- Holds down a mobile robot's battery, which technicians lift out upward.
- Battery: 14 kg, 200 mm wide, 280 long and 170 high. Its plugs are on top, 100 mm from the middle of its length.
- Datum: the battery's underside, on its middle.
- M6 threads at x = ±120 mm, with their seat at the datum's height, halfway along the battery.
- A foam pad 6 mm thick lies on the battery and should work at 4 mm.
- Loads: 345 N upward over bumps, 70 N sideways.
- Dry space inside the body; screws are reached from above only.
- 150 needed a year.

One strap over the middle stays clear of the plugs and comes off with two screws. I bend it from 50 x 3 mm flat bar in S235, into a hat with two feet. Bar stock needs no cutting of outlines, only length, four bends and two 6.6 mm holes.

Inside, the hat is 201 mm wide and 174 high. The legs thus stand 0.5 mm from the battery and stop it from sliding, while the top squeezes the foam to 4 mm. The foam takes up the battery's tolerance and keeps it from rattling.

The top is the part that bends most. Taken as a simple beam under 345 N spread along it, it sees 345 × 204/8 = 8.8 N m. The bar has 50 × 3²/6 = 75 mm³, so that is 117 MPa, half the yield stress.

The screws stand 16.5 mm outside the legs, which leaves a straight way down for the key.

The part in CadQuery (millimetres):

```python
"""Battery strap."""

import cadquery as cq

FLOOR_RAIL_X = 120
BATTERY_W = 200
BATTERY_H = 170
STRAP_T = 3
PAD_GAP = 4
STRAP_HALF = BATTERY_W / 2 + 0.5


def symmetric(*corners):
    """An outline from its right half."""
    return [*corners, *((-u, v) for u, v in reversed(corners))]


def is_bend(edge):
    return abs(edge.Center().x) < FLOOR_RAIL_X


half, t, top = STRAP_HALF, STRAP_T, BATTERY_H + PAD_GAP
outline = symmetric((half, top), (half, 0), (FLOOR_RAIL_X + 12, 0), (FLOOR_RAIL_X + 12, t), (half + t, t), (half + t, top + t))

strap = cq.Workplane("XZ").polyline(outline).close().extrude(25, both=True)
strap = strap.edges("|Y").edges("not (>Z or <Z)").filter(is_bend).fillet(2 * t)
strap = strap.edges("|Y").edges(">Z or <Z").filter(is_bend).fillet(3 * t)

holes = cq.Workplane("XY").pushPoints([(-FLOOR_RAIL_X, 0), (FLOOR_RAIL_X, 0)]).circle(6.6 / 2).extrude(t)

result = strap.cut(holes)
```
